A folding propeller on a hand-launched drone needs a plate behind its hub that centres the spinner and turns with it, at up to 10,650 rpm; 20,000 a year. The datum is the front face of the drive ring's 13 mm flange, with motor screw heads 2.1 mm behind it. An 11 mm collar passes through the plate, the 12 mm wide aluminium yoke starts 5.5 mm ahead and is clamped by the hub nut, the spinner is 49 mm across outside and 46.2 mm inside and starts 2 mm ahead, and the blades, pivoted 22 mm out at both ends of the yoke, fold back past the plate's edge.

Plastic under a hub nut would creep and loosen it. The plate's hub is therefore 5.4 mm long in a 5.5 mm gap: it is trapped, but the clamping force stays in the metal. Its bore is 11.2 mm.

Something else must turn it, so two ribs stand along the yoke's sides and overlap it by 2.5 mm. A lip 2 mm high fits inside the spinner with 0.15 mm to spare and centres it.

The disc is 49 mm across, flush with the spinner, and 1.8 mm thick. At full speed its rim moves at 27 m/s, where a closed ring would see about 1,360 × 27² = 1 MPa. PA6-GF30 leaves ample margin for a notched rim, keeps thin ribs stiff and moulds in one shot. Two notches, 12.6 mm wide from 18 mm radius outward, let the blade roots swing back.

The model, in build123d:

```python
"""Spinner backplate. Z points forward along the propeller's axis, and the front face of the drive ring's flange is at Z = 5."""

from build123d import *

RING_D = 11
YOKE_Z = 10.5
YOKE_WIDTH = 12
PIVOT_R = 22
SPINNER_Z = 5
SPINNER_R = 24.5
SPINNER_WALL = 1.4
SPINNER_PLATE = 1.8
LIP = 1.2
LIP_HEIGHT = 2
KEY_RIB = (26, 1.4, 6.2)

top, bore, hub = SPINNER_Z + SPINNER_PLATE, RING_D / 2 + 0.1, RING_D / 2 + 1.5
lip = SPINNER_R - SPINNER_WALL - 0.15
with BuildPart() as plate:
    with BuildSketch(Plane.XZ) as section:
        Polygon((bore, SPINNER_Z), (SPINNER_R, SPINNER_Z), (SPINNER_R, top), (lip, top), (lip - 0.3, top + LIP_HEIGHT), (lip - LIP + 0.1, top + LIP_HEIGHT),
                (lip - LIP, top), (hub, top), (hub - 0.1, YOKE_Z - 0.1), (bore, YOKE_Z - 0.1), align=None)
        fillet(section.vertices().sort_by_distance((lip - LIP, top))[0], 0.7)
    revolve(axis=Axis.Z)
    # Two ribs key it to the yoke, and two notches let the blades fold
    with BuildSketch(Plane.XY.offset(top)):
        with GridLocations(0, YOKE_WIDTH + KEY_RIB[1] + 0.1, 1, 2):
            Rectangle(*KEY_RIB[:2])
    extrude(amount=KEY_RIB[2], taper=1)
    with GridLocations(2 * (PIVOT_R + 2), 0, 2, 1):
        Box(12, YOKE_WIDTH + 0.6, 30, mode=Mode.SUBTRACT)

result = plate.part
```
